Wanted: a sealed housing for the control electronics of a survey boat, on a shelf in the stern bay.

1. It holds a circuit board of 76 x 84 x 1.6 mm with holes at ±34 and ±38 mm from its middle, and below it a radio of 56 x 34 x 12 mm.
2. Seven cables enter through M12 glands, whose stems reach 8 mm inward and whose heads stand 20 mm out: four on the aft side, three to starboard.
3. It stands on four rubber mounts with M4 studs, at ±38 mm lengthwise and ±24 mm across from its middle.
4. Neighbours leave 126 mm of width. The body of the starboard one, a speed controller, ends 22 mm above the box's underside, so glands may reach out over it. The box goes in and out, with its glands on, through an opening 132 mm long.
5. A flat lid closes it on a 3 mm sponge gasket, which must be squeezed to 2 mm and no further.
6. Damp air, splashes, and shocks of 3 g.
7. 150 a year.

Posts, bosses and cable holes on two sides would need a mould with slides. At 150 a year I sinter the box from PA12 in one piece.

It is 104 x 120 x 54 mm with 2.5 mm walls, which passes the opening, at 124 mm with the aft glands, and leaves 6 mm of the width free. Four posts carry the board at 19 mm, 4.5 mm above the radio. I set the board 4 mm forward and 3 mm to port of the middle. That leaves 15.5 mm on the aft side and 18.5 mm to starboard, where the glands' stems and nuts reach in.

The seven gland holes are 12.2 mm, at 39 mm height, above the board. There the starboard glands also clear the speed controller's body by 8 mm.

The rim is thickened inward to 3.5 mm for the gasket. Four corner bosses take the lid's screws, and each carries a post 2 mm high. The lid stops on these, so the gasket can't be crushed. Holes of 4.5 mm in the floor take the mounts. Their studs get thread sealant, or water would creep in along them.

The model, in build123d:

```python
"""Electronics box."""

from build123d import *

GASKET_SET = 2
BOX_L = 104
BOX_W = 120
BOX_H = 54
BOX_WALL = 2.5
BUFFERS = [(i * 38, j * 24) for i in (-1, 1) for j in (-1, 1)]
LID_SCREWS = [(i * (BOX_L / 2 - 7), j * (BOX_W / 2 - 7)) for i in (-1, 1) for j in (-1, 1)]
LID_BOSS = 13
LID_POST = 6
BOARD_L = 76
BOARD_W = 84
BOARD_AT = (4, 3)
BOARD_Z = 19
BOARD_HOLES = [(i * (BOARD_L / 2 - 4), j * (BOARD_W / 2 - 4)) for i in (-1, 1) for j in (-1, 1)]
BOX_GLAND_Z = 39
AFT_GLANDS = (-30, -8, 14, 36)
SIDE_GLANDS = (-24, 0, 24)
UP, DOWN = (Align.CENTER, Align.CENTER, Align.MIN), (Align.CENTER, Align.CENTER, Align.MAX)
CLEAR = {3: 3.4, 4: 4.5, 5: 5.5}


def facing(at, way):
    return Plane(at, z_dir=way).location


def slab(length, width, thickness, radius, holes=()):
    """A flat panel with round corners and holes (x, y, d)."""
    with BuildPart() as part:
        with BuildSketch():
            RectangleRounded(length, width, radius)
            for x, y, d in holes:
                with Locations((x, y)):
                    Circle(d / 2, mode=Mode.SUBTRACT)
        extrude(amount=thickness)
    return part.part


def box_gland_places():
    return [*(facing((-BOX_L / 2, y, BOX_GLAND_Z), (-1, 0, 0)) for y in AFT_GLANDS), *(facing((x, -BOX_W / 2, BOX_GLAND_Z), (0, -1, 0)) for x in SIDE_GLANDS)]


def board_spots():
    return [(BOARD_AT[0] + x, BOARD_AT[1] + y) for x, y in BOARD_HOLES]


def box_rim():
    with BuildSketch() as sketch:
        RectangleRounded(BOX_L, BOX_W, 5)
        RectangleRounded(BOX_L - 2 * BOX_WALL - 2, BOX_W - 2 * BOX_WALL - 2, 2, mode=Mode.SUBTRACT)
        with Locations(*LID_SCREWS):
            Circle(LID_BOSS / 2)
        fillet(sketch.face().inner_wires()[0].vertices(), 2)
    return sketch.sketch


with BuildPart() as part:
    add(slab(BOX_L, BOX_W, BOX_H, 5))
    offset(amount=-BOX_WALL, openings=part.faces().sort_by(Axis.Z)[-1])
    extrude(Pos(0, 0, BOX_H) * box_rim(), amount=-3)
    with Locations(*((x, y, BOX_H) for x, y in LID_SCREWS)):
        Cylinder(LID_BOSS / 2, 10, align=DOWN)
        Cylinder(LID_POST / 2, GASKET_SET, align=UP)  # the lid stops on these
        Hole(1.15, 7)
    with Locations(*((x, y, BOARD_Z) for x, y in board_spots())):
        Cylinder(3.5, BOARD_Z - 1, align=DOWN)
        Hole(1.15, BOARD_Z - 2)
    with Locations(*BUFFERS):
        Hole(CLEAR[4] / 2, BOX_WALL + 1)
    with Locations(*box_gland_places()):
        Hole(12.2 / 2, BOX_WALL + 0.5)

result = part.part
```
